This plate joins a small robot arm's column to the customer's bench. Take the column's axis and the face it stands on as datum. The column's foot is 200 mm across with a 174 mm bore, and has eight M5 threads, 13.5 mm deep, on a 188 mm circle, the first 22.5 degrees from straight back. A saddle on the column's rear ends in a flat face 102.5 mm behind the axis. The bench has four M10 bolts on a 180 mm square about the axis, and they go in from above. A motor inside the column ends 6 mm above the datum face. The worst load is a crash of the turning arm into its stop, 280 N m about the axis; the arm's weight adds about 50 N m of tipping. Indoor use, often moved between benches. 200 a year.

The plate has to centre the column, take 280 N m to the bench and lie flat on it. On the bolts' 127 mm radius that moment is about 550 N each, so strength doesn't decide the thickness. The screw heads do: the M5 heads sink 5.5 mm into the underside, and 10 mm of plate leaves 4.5 mm under them.

I mill it from 6061 plate in two set-ups and anodise it. A spigot 2 mm high and 0.06 mm smaller than the column's bore centres the column, and leaves 4 mm under the motor. The outline is 205 mm square, so its rear edge is flush with the saddle, and 7 mm of metal stays outside each 11 mm bench hole. The bench bolts stand 27 mm outside the column, which leaves room for their heads. The corners are rounded to 10 mm.

The part in CadQuery (millimetres):

```python
"""Base plate. The origin lies on the column's axis in the plate's underside, 10 mm below the face that the column stands on; z points up."""

import cadquery as cq

LEAD = 0.5                          # lead-in chamfer
PILOT_PLAY, NOSE_L = 0.06, 2        # the spigot's play in the column's bore, on diameter; its height
CLEAR = {2.5: 2.9, 3: 3.4, 4: 4.5, 5: 5.5, 6: 6.6}
CBORE = {2.5: 4.9, 3: 6.5, 4: 8, 5: 10, 6: 11}
BASE_W, BASE_T, BASE_R, BENCH_PITCH, BENCH_HOLE = 205, 10, 10, 180, 11
COLUMN_BORE = 174
FOOT_PCD = 188

result = (
    cq.Workplane("XY")
    .box(BASE_W, BASE_W, BASE_T, centered=(True, True, False))
    .edges("|Z").fillet(BASE_R)
    .faces(">Z").workplane(origin=(0, 0, 0))
    .circle((COLUMN_BORE - PILOT_PLAY) / 2).extrude(NOSE_L)         # spigot for the column
    .faces(">Z").workplane(offset=-NOSE_L, origin=(0, 0, 0))
    .rarray(BENCH_PITCH, BENCH_PITCH, 2, 2)
    .cskHole(BENCH_HOLE, BENCH_HOLE + 2 * LEAD, 90)                 # M10 bench bolts
    .faces("<Z").workplane(origin=(0, 0, 0))
    .polarArray(FOOT_PCD / 2, 22.5, 360, 8)
    .cboreHole(CLEAR[5], CBORE[5], 5.5)
)
```
